A drone's nose camera tilts 90° in a head held between two brackets. Yours is the right one, which doesn't drive; the head's leads pass through it. Origin on the tilt axis: x to the drone's left, y toward the tail, z up; millimetres. Your bracket thus lies at negative x.

The head weighs under 8 g. Its side is at x = -11 and has a wall of 1.1 with a 6.2 bore on the axis. The body's front wall is at y = 13.5. From it a boss, 3.8 thick at its tip, reaches forward to y = 4.5 at x = -15.3, z = 4.4, cored for a 1.7 tapping screw. A key on the wall, 2 proud, spans x = -18.1 to -12.6 and z = -3.4 to -2.2.

One lead of 1.2 and three of 0.5 go from the head to a hole in the wall at x = -15.3, z = 0. A slit of 1.6 opens the hole downward, through the key, to the wall's lower edge. Their plugs are already on and won't pass a small hole. No lead may show. We need 100,000 a year.

The plugs settle the main feature. A closed hollow pivot would have to be threaded, so the trunnion has a 3.6 mm bore with a slit of 1.6 running to the open back. The leads are laid in sideways, the thickest being 1.2.

Round the bore is a 6 mm journal, with 0.2 of play in the head. A collar behind it stops 0.1 from the head's side and keeps the rest of the bracket from rubbing. With under 0.1 N to carry, the slit costs nothing that matters.

The body is a hollow ABS moulding, 8.1 mm wide with 1.2 walls and a round front. Its open back covers the leads, the boss and the key, which fits between the side walls with 0.1 to spare and stops the bracket from turning on its one screw. The screw goes in from the front, down a deep counterbore to a 1.2 seat on the boss. Round the counterbore the body is solid, not 1.2 thick: only 0.6 parts it from the hollow below, but there is over 2 at its sides and nearly 3 at the upper corners, where sinks may show outside. A light texture in the mould helps to hide them. A slide in the mould forms the bore.

CAD program (CadQuery, mm):

```python
"""Cheek right."""

import math
import cadquery as cq

WALL = 1.2
SLOPE = math.tan(math.radians(1))
GAP = 0.1
CLEAR_D = 1.9
COUNTERBORE_D = 3.5
FRONT_Y = -53
TILT_AT = (0, -66.5, 20.4)
HEAD_HALF = 11
CHEEK_X, CHEEK_R, CHEEK_CENTRE, CHEEK_ROUND = (11.3, 19.4), 8.8, (-0.8, -0.8), 2
CHEEK_SCREW_AT, CHEEK_BOSS_L = (15.3, 4.4), 9
TRUNNION_X = 9.7
LEAD_SLIT = 1.6
JOURNAL_D = 6
LEAD_BORE_D = 3.6

CHEEK_BACK = FRONT_Y - TILT_AT[1]
CHEEK_BOSS_Y = CHEEK_BACK - CHEEK_BOSS_L


def cheek_body(wall=0):
    (y, z), r, back = CHEEK_CENTRE, CHEEK_R - wall, CHEEK_BACK + wall / 10
    inner, outer, lean = CHEEK_X[0] + wall, CHEEK_X[1] - wall, 25 * SLOPE * 0.8
    sides = (
        cq.Workplane("XY")
        .polyline([(inner + lean, back - 25), (outer - lean, back - 25), (outer, back), (inner, back)])
        .close()
        .extrude(15, both=True)
    )
    return (
        cq.Workplane("YZ", origin=(CHEEK_X[0] - 1, 0, 0))
        .moveTo(y - 0.15, z + r)
        .threePointArc((y - r, z), (y - 0.15, z - r))
        .lineTo(back, z - r - 0.25)
        .lineTo(back, z + r + 0.25)
        .close()
        .extrude(CHEEK_X[1] - CHEEK_X[0] + 2)
        .intersect(sides)
        .edges()
        .filter(lambda edge: edge.Center().x > outer - 1 and edge.Center().y < back - 1)
        .fillet(CHEEK_ROUND - wall)
    )


def cheek():
    """The left cheek without the hole in its trunnion."""
    r = JOURNAL_D / 2
    boss = (
        cq.Workplane("YZ")
        .polyline([(-12, 1.9), (CHEEK_BOSS_Y, 2.1), (CHEEK_BOSS_Y, 12), (-12, 12)])
        .close()
        .extrude(45, both=True)
    )
    room = cheek_body(WALL).cut(boss)
    trunnion = (
        cq.Workplane("XY")
        .polyline([
            (TRUNNION_X, 0),
            (TRUNNION_X, r - 0.3),
            (TRUNNION_X + 0.3, r),
            (HEAD_HALF + GAP, r),
            (HEAD_HALF + GAP, r + 1),
            (CHEEK_X[0] + 0.7, r + 1),
            (CHEEK_X[0] + 0.7, 0),
        ])
        .close()
        .revolve(360, (0, 0), (1, 0))
    )

    # the screw's counterbore widens toward the nose
    screw_x, screw_z = CHEEK_SCREW_AT
    seat_y = CHEEK_BOSS_Y - WALL
    tip_r, depth = (COUNTERBORE_D - 0.1) / 2, seat_y + 12
    counterbore = cq.Solid.makeCone(
        tip_r, tip_r + SLOPE / 1.5 * depth, depth, cq.Vector(screw_x, seat_y, screw_z), cq.Vector(0, -1, 0)
    )
    clearance = cq.Workplane("XZ", origin=(screw_x, CHEEK_BOSS_Y, screw_z)).circle(CLEAR_D / 2).extrude(WALL)

    return cheek_body().cut(room).union(trunnion).cut(cq.Workplane(obj=counterbore)).cut(clearance)


def trunnion_bore():
    start, end = TRUNNION_X - 1, CHEEK_X[0] + WALL + 0.4
    slit = cq.Workplane("XY", origin=(start, 0, 0)).box(
        end - start, CHEEK_BACK, LEAD_SLIT, centered=(False, False, True)
    )
    return cq.Workplane("YZ", origin=(start, 0, 0)).circle(LEAD_BORE_D / 2).extrude(end - start).union(slit)


def make_cheek_right():
    """The camera's and the servo's leads pass through its trunnion, into which they are laid through a slit."""
    return cheek().cut(trunnion_bore()).mirror("YZ")


result = make_cheek_right()
```
